- Joins a prosthetic palm to the hollow neck on which the hand rolls, and holds it straight.
- Datum: the cross bolt, along y, on the roll axis x; z to the palm side.
- Neck: 25 mm across with a flat at z = −11, ending at x = −9.5. A 3 by 10 mm screw can enter it from the palm side at x = −13.
- Thrust washer behind: face at x = −17.5, 26 to 32 mm across.
- Palm: flat rear face at x = 9, z ±10.5, with a 12.6 mm hole at y = 27.3, z = 2.5. Its two lugs, at y 9.7 to 17 and −32 to −24.3, are round about the bolt at 9.2 mm.
- Bolt: M8, head 12 mm across on the thumb side; its nut bears on the palm's outer lug.
- Loads: 540 N pressing the palm back, 1.94 N·m of roll, 1.5 N across a fingertip 197 mm ahead.
- Ten lines pass through the neck.
- Indoors; 20 a year.

Two lugs, 7.3 mm thick, stand at y = 17 to 24.3 and −24.3 to −17. Each lies against one of the palm's, so tightening the bolt presses both pairs together.

A bolt alone would let the hand nod. The lugs therefore run on to flat noses at x = 9 that lie on the palm without play. Of their 2 × 7.3 × 12 = 175 mm², the palm's hole takes about 25, so 540 N presses with 3.6 N/mm². The fingertip's 0.3 N·m, on a 6 mm lever, adds about 50 N.

The base is a 49 mm disc on the washer with a block round the neck. A seat with the neck's own flat carries the roll, and the screw only keeps the fork on.

It is printed in PLA, lying on its disc, so the lines' pull squeezes the layers together. Both lugs are drilled in line to 8.2 mm, and the bolt's head sinks in by 4 mm.

CAD program (build123d, mm):

```python
"""Wrist fork."""

from build123d import *

ADD = Mode.ADD
CUT = Mode.SUBTRACT
FAR = 400  # past every piece
PLAY = 0.3  # a side, between prints that move
LEAD = 0.4
CLEAR = 3.2
PALM_REAR = 9
HEAD_D = 12
WRIST_HOLE = 8.2
WRIST_HEAD_SINK = 4
FORK_LUG, FORK_LUG_HALF, FORK_NOSE_BEVEL = (17, 24.3), 8.5, 2.5
FORK_FACE, FORK_PLATE, FORK_DISC_R, FORK_HALF = -9.5, -15, 24.5, 17
FORK_SCREW_X = -13
FORK_SCREW_Z = FORK_HALF - 0.5
COLLAR_FRONT = -18.5
THRUST_T = 1
FORK_REAR = COLLAR_FRONT + THRUST_T
NECK_D = 25
NECK_FLAT = 11


def raise_sketch(sketch, plane, start, end, mode=ADD):
    """Extrudes a flat sketch on a plane, from one offset to another."""
    return extrude(plane.offset(start).location * sketch, end - start, dir=plane.z_dir, mode=mode)


def slab(plane, corners, start, end, mode=ADD):
    """Extrudes a polygon; a corner's third number is its radius."""
    with BuildSketch() as outline:
        Polygon(*(corner[:2] for corner in corners), align=None)
        for u, v, radius in (corner for corner in corners if len(corner) > 2):
            fillet(outline.vertices().sort_by_distance((u, v, 0))[0], radius)
    return raise_sketch(outline.sketch, plane, start, end, mode)


def turned(start, along, steps, mode=ADD):
    """A round feature from its steps (distance along the axis, diameter)."""
    across = Plane(origin=start, z_dir=along).x_dir
    with BuildSketch(Plane(origin=start, x_dir=along, z_dir=across)) as profile:
        Polygon((steps[0][0], 0), *((s, d / 2) for s, d in steps), (steps[-1][0], 0), align=None)
    revolve(profile.sketch, Axis(start, along), mode=mode)


def hole(mouth, along, d, depth, lead=LEAD):
    """A hole with a chamfered mouth."""
    turned(mouth, along, ((-0.2, d + 2 * lead + 0.4), (lead, d), (depth, d)), CUT)


y0, y1 = FORK_LUG
with BuildPart() as fork_:
    turned((0, 0, 0), (1, 0, 0), ((FORK_REAR, 2 * FORK_DISC_R), (FORK_PLATE - 0.6, 2 * FORK_DISC_R), (FORK_PLATE, 2 * FORK_DISC_R - 1.2)))
    quarter = ((y1, FORK_LUG_HALF), (8, FORK_HALF))
    slab(Plane.YZ, [(sy * y, sz * z) for sy, sz, step in ((1, 1, 1), (-1, 1, -1), (-1, -1, 1), (1, -1, -1)) for y, z in quarter[::step]], FORK_PLATE - 1, FORK_FACE)
    nose, h, bevel = PALM_REAR, FORK_LUG_HALF, FORK_NOSE_BEVEL  # the flat noses lie on the palm, without play, and keep it straight
    for hand in (1, -1):
        slab(Plane.XZ, ((FORK_FACE, -h), (nose - bevel, -h), (nose, bevel - h), (nose, h - bevel), (nose - bevel, h), (FORK_FACE, h)), hand * y0, hand * y1)
    hole((0, -y1, 0), (0, 1, 0), WRIST_HOLE, 2 * y1 + 1)
    hole((0, y1, 0), (0, -1, 0), HEAD_D + 2 * PLAY, WRIST_HEAD_SINK, 0.2)
    with BuildSketch() as seat:
        Circle(NECK_D / 2 + 0.1)
        with Locations((0, -NECK_FLAT - 0.1)):
            Rectangle(NECK_D, NECK_D, align=(Align.CENTER, Align.MAX), mode=CUT)
    raise_sketch(seat.sketch, Plane.YZ, COLLAR_FRONT, FORK_FACE + 0.1, CUT)
    turned((FORK_SCREW_X, 0, FORK_SCREW_Z), (0, 0, -1), ((-FAR, 6.6), (0, 6.6), (0, CLEAR), (6, CLEAR)), CUT)

result = fork_.part
```
